- Carries the control electronics on the upright side of a vehicle's chassis beam, so that they can be wired on the bench and fitted as one unit.
- Datum: the plate's middle, x along the beam, y up, in mm.
- The beam has M5 threads at (±258, ±30). It is open behind the plate at y ±7 for x 57 to 103 and 210 to 256, on both sides of the middle; at y ±37 it is solid.
- Controller: 160 x 90, 0.7 kg, two M4 screws 150 apart.
- Circuit board: 130 x 84, six M3 screws in two rows 74 apart, at 60 pitch; its underside 10 from the beam.
- Mounting rail: 180 long, two M4 screws 164 apart, with clip-on units 90 high, about 1 kg together.
- A cover plate lies 60 above the datum.
- Dry, inside covers; vibration from driving. 200 needed a year.

Three units in a row need 180 + 130 + 160 = 470 mm. With gaps for wiring and a screw beyond each end, the plate becomes 540 long. At 100 high it backs all three, and stays 10 below the cover plate.

It is flat 3 mm aluminium 5052, laser-cut and left bare. The metal is soft enough for press-in fasteners, and those decide the layout: once the plate is on the beam, nobody reaches behind it.

- The controller goes at x 165 and the rail at x -162. Their four M4 clinch nuts then fall at 90, 240, -80 and -244, all over the beam's openings, where the nuts' bodies have room.
- The board sits at x 5. Its six fixings fall on solid beam, so they are clinch stand-offs in 4.2 holes, flush at the back.

Four 5.5 holes take the M5 screws, with 9 of metal left to the ends.

The part in CadQuery (millimetres):

```python
"""Signal plate."""

import cadquery as cq

GEAR_L = 540
GEAR_H = 100
GEAR_T = 3
GEAR_SCREWS = (258, 30)
CONTROLLER_Y, CONTROLLER_HOLES, BOARD_Y, DIN_Y, DIN_L = 165, 150, 5, -162, 180
BOARD_HOLES = [(x, y) for y in (-37, 37) for x in (-60, 0, 60)]
CLEAR = {3: 3.4, 4: 4.5, 5: 5.5, 6: 6.6, 8: 9, 10: 11}
CLINCH = {3: (4.2, 6.3, 1.5), 4: (5.4, 7.9, 2), 5: (6.4, 8.7, 2)}  # self-clinching nuts: hole, body, height
SIDES = (-1, 1)


def four(x, y):
    return [(i * x, j * y) for j in SIDES for i in SIDES]


def two(x, y=0):
    return [(-x, y), (x, y)]


def about(centres, spots):
    return [(x + u, y + v) for x, y in centres for u, v in spots]


BOARD_SPOTS = about([(BOARD_Y, 0)], BOARD_HOLES)
DIN_SCREWS = about([(DIN_Y, 0)], two(DIN_L / 2 - 8))
SIGNAL_NUTS = about([(CONTROLLER_Y, 0)], two(CONTROLLER_HOLES / 2)) + DIN_SCREWS


def gear_plate():
    return (
        cq.Workplane("XY")
        .box(GEAR_L, GEAR_H, GEAR_T, centered=(True, True, False))
        .edges("|Z")
        .fillet(5)
        .faces(">Z")
        .workplane(origin=(0, 0, 0))
        .pushPoints(four(*GEAR_SCREWS))
        .hole(CLEAR[5])
    )


plate = (
    gear_plate()
    .faces(">Z")
    .workplane(origin=(0, 0, 0))
    .pushPoints(SIGNAL_NUTS)
    .hole(CLINCH[4][0])
    .pushPoints(BOARD_SPOTS)
    .hole(4.2)  # for clinch stand-offs
)

result = plate
```
